- Holds the shoe that tensions a duplex lift chain from above.
- Heights count from the steel floor on which it stands.
- The shoe hangs on an M8 screw. As the chain wears, the screw must be set anywhere from 105 down to 86 mm.
- The stand's face must keep 20 mm from the chain's middle, because the chain's pins reach out 18 mm.
- Force on the shoe: upward, acting 20 mm from that face; 1.6 kN in normal lifts on a worn chain, 3.2 kN at the motor's peak.
- A cover lies 121 mm above the floor when the lift is down.
- 240 a year, two per vehicle.

A flat plate on edge, with a vertical slot, gives the adjustment with no moving parts. It is laser-cut from 8 mm S235 and welded to the floor.

The slot is 9 mm wide and lets the screw travel 19 mm. The plate ends 13 mm above the slot's upper centre, at 118 mm, and so stays 3 mm under the cover.

The load hangs beside the plate and bends it sideways. From the plate's middle the lever is 24 mm, so 3.2 kN makes 77 N m. At 50 mm width, 41 mm remain beside the slot and see about 176 MPa, below the steel's 235. A plate 30 mm wide would see some 340 MPa and bend.

The screw's clamping alone would not always hold the height. Only the friction on the shoe's side of the plate counts, because the screw's head is tied to the shoe by nothing but a thin shank that bends. A well-tightened M8 clamps with about 17 kN and, at a friction of 0.15, holds about 2.6 kN. That is enough for normal lifts but 0.6 kN short of the motor's peak, at which the shoe would slip upward and slacken the chain.

So the stand has a stop: an M5 thread runs down through the middle of its upper edge into the slot, and takes a set screw that is turned down onto the M8 screw. The thread is tapped before the stand is welded on; it is 8.5 mm long and leaves 1.5 mm of plate on each side. The satellite's designer is asked to add one set screw for each stand to the parts list. Even the whole 3.2 kN puts only some 225 MPa on an M5. The set screw is 8 mm long at the highest setting and 25 mm at the lowest, and may stand out 2 mm at most, to clear the cover. After each setting the M8 screw must be tightened to its torque, and the set screw brought down onto it, with thread lock.

One of a vehicle's two stands lies just outside the cover's opening, under the lift's deck, which comes as low as the cover. Its set screw is turned with the lift up, empty and switched off: the lift rises 35 mm, which leaves 38 mm above the stand for a bent hex key.

CAD program (build123d, mm):

```python
"""High shoe stand."""

from build123d import *

SIDE_BOTTOM = 12
HIGH_STAND_W = 50
STAND_T = 8
HIGH_SLOT = (98, 117)
STOP_THREAD = 5  # for the set screw that keeps the shoe's screw from slipping up
CLEAR = {3: 3.4, 4: 4.5, 5: 5.5, 6: 6.6, 8: 9, 10: 11, 12: 13.5, 14: 15.5, 16: 17.5}


def slab(xs, ys, zs, mode=Mode.ADD):
    """A block between two limits on each axis."""
    with Locations((sum(xs) / 2, sum(ys) / 2, sum(zs) / 2)):
        Box(*(abs(b - a) for a, b in (xs, ys, zs)), mode=mode)


def about(size, middle=0):
    return (middle - size / 2, middle + size / 2)


width = HIGH_STAND_W
slot = HIGH_SLOT

low, high = (z - SIDE_BOTTOM for z in slot)
with BuildPart() as stand:
    slab(about(width), about(STAND_T), (0, high + 13))
    fillet(stand.edges().filter_by(Axis.Y).group_by(Axis.Z)[-1], 8)
    with BuildSketch(Plane.XZ):
        with Locations((0, (low + high) / 2)):
            SlotCenterToCenter(high - low, CLEAR[8], rotation=90)
    extrude(amount=STAND_T, both=True, mode=Mode.SUBTRACT)
    with Locations((0, 0, high + 13)):
        Cylinder(STOP_THREAD / 2, 13, align=(Align.CENTER, Align.CENTER, Align.MAX), mode=Mode.SUBTRACT)  # from the upper edge into the slot

result = stand.part
```
